Inside a prosthetic hand, this part carries five digits against their tendons, each pulling up to 120 N. x is across, y toward the wrist, z toward the palm.

Finger axes, with fan angles: (-32.5, 3, 27) -5°, (-8.5, -10, 21) -1.5°, (16, -6, 28.5) 2°, (39, 10.5, 31.5) 6°; all dip 1.5°. Thumb: (-19, 33, 76), rising 57.5°, yawed -3°, rolled 170° about its length, so that its own upper side faces the fingers.

Each digit's tail, 8 x 4.4 mm, reaches 12 to 31 mm behind its axis; an M3 screw holds it at 24 (thumb 19). Finger tendons leave 12 behind and 4.2 above, the thumb's 8 above. They reach the wrist at z 38.2, x -6, 1.6, 5.4, 16.2, -2.2.

Return springs, 5 mm thick and 86 long, start 7 behind and 11.7 below each axis.

A servo carrier butts at y 109.5 with its deck, z 28 to 31 and x -12 to 12. The shell takes M3 screws at (3, 24), (24, 34), (-27, 72), face z 21. At (2, 75), z 42, one comes through the shell into an insert in this part. 20 yearly.

Five seats at five angles, with tubes crossing between them, would take many set-ups to mill. Sintered PA12 makes them in one piece, and 20 a year suits it.

A 2.5 mm plate ties everything together. Under each finger's tendon stands a 2.4 mm web that runs to the wrist. There the frame butts against the servo carrier, so the tendons' pull, up to 600 N together, passes on as a push, and the shell's screws mainly keep the frame from tilting.

The fingers' tails lie in open pockets with 0.2 mm of play a side. The thumb's tail stands in a closed socket on an upright post.

Each spring runs in a tube of 5.6 mm bore, flared at its mouth, with a reamed cross hole for an anchor pin at the far end. A finger's screw goes in from the back through this tube, before the spring.

Where tendons change direction they would saw into nylon, so a comb at the wrist and the thumb's post have 3.1 mm seats for ceramic eyelets.

The model, in build123d:

```python
"""Palm frame. Seats for the five knuckles, a slotted tube for each return spring, the upright thumb bracket, and the tendons' comb."""

from build123d import *

HALF = 8
PIN = 2.5
PIN_TIGHT = 2.45
LEAD_IN = 0.3
PIN_A = (2, -11.7)
STEM = 9
KNUCKLE_BACK = -12
LUG_GAP_BACK = -4.2
FINGER_GUIDE, THUMB_GUIDE = (LUG_GAP_BACK, 4.2), (-8.5, 8)      # its front face and its height
TAIL_END, TAIL_HALF, TAIL_LOW, TAIL_HIGH, TAIL_PLAY = -31, 4, -3.6, 0.8, 0.2
FINGER_SCREW, THUMB_SCREW, TAIL_GRIP, TAIL_ACCESS = -24, -19, 2.8, 6.1      # an M3 screw draws the tail to its seat: from the back, on the thumb from the front
MOUNT_HALF, MOUNT_LOW, MOUNT_TOP = 5.6, -10.5, -0.5
KNUCKLES = [((-32.5, 3, 27), -5), ((-8.5, -10, 21), -1.5), ((16, -6, 28.5), 2), ((39, 10.5, 31.5), 6)]
FINGER_DIP = 1.5
THUMB_AT, THUMB_RISE = (-19, 33, 76), 57.5
THUMB_YAW, THUMB_ROLL = -3, -10         # its seat is turned, so that the thumb closes on the index finger, pad to pad
DIGITS = [Pos(at) * Rot(0, 0, fan - 90) * Rot(0, FINGER_DIP, 0) for at, fan in KNUCKLES]
DIGITS.append(Pos(THUMB_AT) * Rot(0, 0, THUMB_YAW - 90) * Rot(0, -THUMB_RISE, 0) * Rot(180 + THUMB_ROLL, 0, 0))
SPRING_FITTED = 86
TUBE_D, TUBE_BORE, TUBE_FLARE, TUBE_SLOT, TUBE_PAST = 7.9, 5.6, 0.6, 1.8, 3
TUBE_WINDOWS = [(38, 54), (60, 76)]
ANCHOR_Z = SPRING_FITTED + PIN / 2
TUBE_AIMS = [(-11, 96, 14), (-4.5, 82, 11), (4.5, 86, 13), (14, 101, 14.5), (-16.8, 106, 18.5)]
POST_AT, POST_TOP = (2, 75), 42
M3_CLEAR = 3.4
INSERT_D = 4
INSERT_HOLE = 5
INSERT_BOSS = 7.4
PLATE_LOW, PLATE_TOP, PLATE_END = 18.5, 21, 109.5
PLATE = [(-36, 22), (-25, 22), (-15, 10), (-2, 10), (9, 14), (22, 14), (31, 30), (40, 31), (37, 60), (27, 84), (19, 97), (19, PLATE_END),
         (-12, PLATE_END), (-19, 104), (-19, 92), (-31, 78), (-29, 40), (-36, 36)]
FRAME_SCREWS = [(3, 24), (24, 34), (-27, 72)]
WEB_T, WEB_UNDER = 2.4, 2.6             # a web under each finger's tendon takes its pull
THUMB_POST = [(40, 20), (60, 20), (54, 29), (54, 55), (47, 50), (42, 46), (42, 29)]
THUMB_POST_W, THUMB_EYELET, TENDON_WAY = 10, (-35, 7.4), 2.4
EYELET_LONG = 3
EYELET_SEAT = 3.1
COMB_T, COMB_TOP, COMB_ENDS, COMB_X = 4, 41, (-9.5, 19), [-6, 1.6, 5.4, 16.2, -2.2]
COMB_Y = PLATE_END - COMB_T
DECK_LOW = 28
DECK_TOP = 31
SERVO_EAR_T = 2.5
SERVO_UP = 6.8
SERVO_COLLAR = 4
SERVO_Z = DECK_LOW - SERVO_EAR_T
SPOOL_FLANGE = 0.6
SPOOL_GROOVE = 1.8
SPOOL_Z = SERVO_UP + SERVO_COLLAR + 0.4
SPOOL_LANE = SPOOL_Z + SPOOL_FLANGE + SPOOL_GROOVE / 2
LANE_Z = SERVO_Z + SPOOL_LANE


def at(place, x, y, z):
    """A point of a placed piece, in the product's frame."""
    return tuple(round(v, 4) for v in (place * Pos(x, y, z)).position)


def way(place, x, y, z):
    """A direction of a placed piece, in the product's frame."""
    return tuple(round(v, 6) for v in (place * Pos(x, y, z)).position - place.position)


def outline(points, radius=0, eyes=(), plane=Plane.XZ):
    """A polygon with rounded corners, and round eyes (x, y, radius) added to it."""
    with BuildSketch(plane) as sketch:
        with BuildLine():
            FilletPolyline(*points, radius=radius, close=True) if radius else Polyline(*points, close=True)
        make_face()
        for x, y, r in eyes:
            with Locations((x, y)):
                Circle(r)
    return sketch.sketch


def block(x0, x1, y0, y1, z0, z1):
    return Solid.make_box(x1 - x0, y1 - y0, z1 - z0, Plane((x0, y0, z0)))


def post(x, y, d, z0, z1):
    return Solid.make_cylinder(d / 2, z1 - z0, Plane((x, y, z0)))


def bar(a, b, d):
    """A cylinder from one point to another."""
    a, b = Vector(a), Vector(b)
    return Solid.make_cylinder(d / 2, (b - a).length, Plane(a, z_dir=b - a))


def insert_hole(x, y, z, d=INSERT_D, deep=INSERT_HOLE):
    """For a heat-set insert, with a lead-in."""
    mouth = Solid.make_cone(d / 2, d / 2 + 2 * LEAD_IN, 2 * LEAD_IN, Plane((x, y, z - LEAD_IN)))
    return post(x, y, d, z - deep, z).fuse(mouth)


HOOKS = [at(d, PIN_A[0] - STEM, 0, PIN_A[1]) for d in DIGITS]
TUBES = [Location(Plane(hook, z_dir=(axis := Vector(aim) - Vector(hook)), x_dir=axis.cross(Vector(0, 0, 1)))) for hook, aim in zip(HOOKS, TUBE_AIMS)]
COMB_HOLES = [Vector(x, COMB_Y + EYELET_LONG / 2, LANE_Z) for x in COMB_X]
GUIDES = [Vector(at(d, KNUCKLE_BACK, 0, FINGER_GUIDE[1])) for d in DIGITS[:4]] + [Vector(at(DIGITS[4], THUMB_EYELET[0], 0, THUMB_EYELET[1]))]
EYELETS = [Pos(hole) * Rot(-90, 0, 0) for hole in COMB_HOLES]
EYELETS.append(Location(Plane(GUIDES[4], z_dir=Vector(way(DIGITS[4], -1, 0, 0)) + (COMB_HOLES[4] - GUIDES[4]).normalized())))

thumb, lead_in = DIGITS[4], 1.2
with BuildPart() as frame:
    extrude(outline(PLATE, 2, plane=Plane.XY.offset(PLATE_LOW)), amount=PLATE_TOP - PLATE_LOW, dir=(0, 0, 1))
    for digit, tube in zip(DIGITS, TUBES):
        add(digit * block(TAIL_END - 2, KNUCKLE_BACK, -MOUNT_HALF, MOUNT_HALF, MOUNT_LOW, MOUNT_TOP))
        add(tube * post(0, 0, TUBE_D, 2, ANCHOR_Z + TUBE_PAST))
    for tube in TUBES[:4]:      # a web from each tube to the plate
        a, b = at(tube, 0, 0, 15), at(tube, 0, 0, ANCHOR_Z - 4)
        thicken(Face(Wire.make_polygon([(*a[:2], min(a[2], PLATE_LOW) - 0.5), (*b[:2], b[2]), (*b[:2], PLATE_LOW + 1), (*a[:2], PLATE_LOW + 1)])), 1.5, both=True)
    for guide, hole in zip(GUIDES[:4], COMB_HOLES):      # and one under each finger's tendon, which ends where the servo carrier butts
        (x, y, z), foot = guide + (hole - guide).normalized() * (KNUCKLE_BACK - TAIL_END), PLATE_LOW + 0.5
        thicken(Face(Wire.make_polygon([(x, y, z - WEB_UNDER), (hole.X, hole.Y, DECK_TOP), (hole.X, hole.Y, foot), (x, y, foot)])), WEB_T / 2, both=True)
    extrude(outline(THUMB_POST, plane=Plane.YZ.offset(THUMB_AT[0])), amount=THUMB_POST_W / 2, both=True)
    add(thumb * block(TAIL_END - 2, KNUCKLE_BACK - lead_in, -MOUNT_HALF, MOUNT_HALF, MOUNT_LOW, TAIL_HIGH + TAIL_GRIP))
    add(EYELETS[5] * post(0, 0, EYELET_SEAT + 3, -EYELET_LONG / 2, EYELET_LONG + 2))
    add(block(*COMB_ENDS, COMB_Y, PLATE_END, PLATE_LOW, COMB_TOP))
    add([post(*POST_AT, 5, PLATE_LOW + 1, POST_TOP - 1), post(*POST_AT, INSERT_BOSS, POST_TOP - INSERT_HOLE - 1, POST_TOP)])       # for the palm screw
    for digit, tube in zip(DIGITS, TUBES):
        add(digit * block(KNUCKLE_BACK, 0, -HALF, HALF, -18, 6), mode=Mode.SUBTRACT)
        add(digit * block(KNUCKLE_BACK - lead_in, KNUCKLE_BACK, -HALF, HALF, TAIL_LOW - lead_in, 6), mode=Mode.SUBTRACT)       # clears the bracket's inside corners
        add(tube * post(0, 0, TUBE_BORE, 0, ANCHOR_Z + 30), mode=Mode.SUBTRACT)
        add(tube * Solid.make_cone(TUBE_BORE / 2 + TUBE_FLARE, TUBE_BORE / 2, 5, Plane.XY.offset(4)), mode=Mode.SUBTRACT)
        add(tube * bar((0, -TUBE_D / 2 - 1.5, ANCHOR_Z), (0, TUBE_D / 2 + 1, ANCHOR_Z), PIN_TIGHT), mode=Mode.SUBTRACT)
        for z0, z1 in TUBE_WINDOWS:
            add(tube * block(-TUBE_SLOT / 2, TUBE_SLOT / 2, 0, TUBE_D / 2 + 0.5, z0, z1), mode=Mode.SUBTRACT)
    # a finger's tail lies in an open pocket, and its screw goes in through the spring's tube; the thumb's stands in a closed socket
    pocket = lambda low, high: block(TAIL_END - 0.5, KNUCKLE_BACK + 1, -TAIL_HALF - TAIL_PLAY, TAIL_HALF + TAIL_PLAY, low, high)
    for digit in DIGITS[:4]:
        add([digit * cut for cut in (pocket(TAIL_LOW, 6), post(FINGER_SCREW, 0, M3_CLEAR, PIN_A[1], 0))], mode=Mode.SUBTRACT)
        add(digit * post(FINGER_SCREW, 0, TAIL_ACCESS, -22, TAIL_LOW - TAIL_GRIP), mode=Mode.SUBTRACT)
    add([thumb * cut for cut in (pocket(TAIL_LOW - TAIL_PLAY, TAIL_HIGH), post(THUMB_SCREW, 0, M3_CLEAR, TAIL_LOW - 2, 6))], mode=Mode.SUBTRACT)
    # seats of the eyelets, and the tendons' ways through the thumb's post
    for eyelet in EYELETS:
        add([eyelet * post(0, 0, EYELET_SEAT, -3 * EYELET_LONG, EYELET_LONG / 2), eyelet * post(0, 0, TENDON_WAY, 0, EYELET_LONG)], mode=Mode.SUBTRACT)
    for start, end in (GUIDES[0], COMB_HOLES[0]), (GUIDES[4], COMB_HOLES[4]), (GUIDES[4], Vector(at(thumb, KNUCKLE_BACK, 0, THUMB_GUIDE[1]))):
        add(bar(start, (start + end) / 2, TENDON_WAY), mode=Mode.SUBTRACT)
    add([post(x, y, M3_CLEAR, PLATE_LOW - 1, PLATE_TOP + 1) for x, y in FRAME_SCREWS], mode=Mode.SUBTRACT)
    add(insert_hole(*POST_AT, POST_TOP), mode=Mode.SUBTRACT)

result = frame.part
```
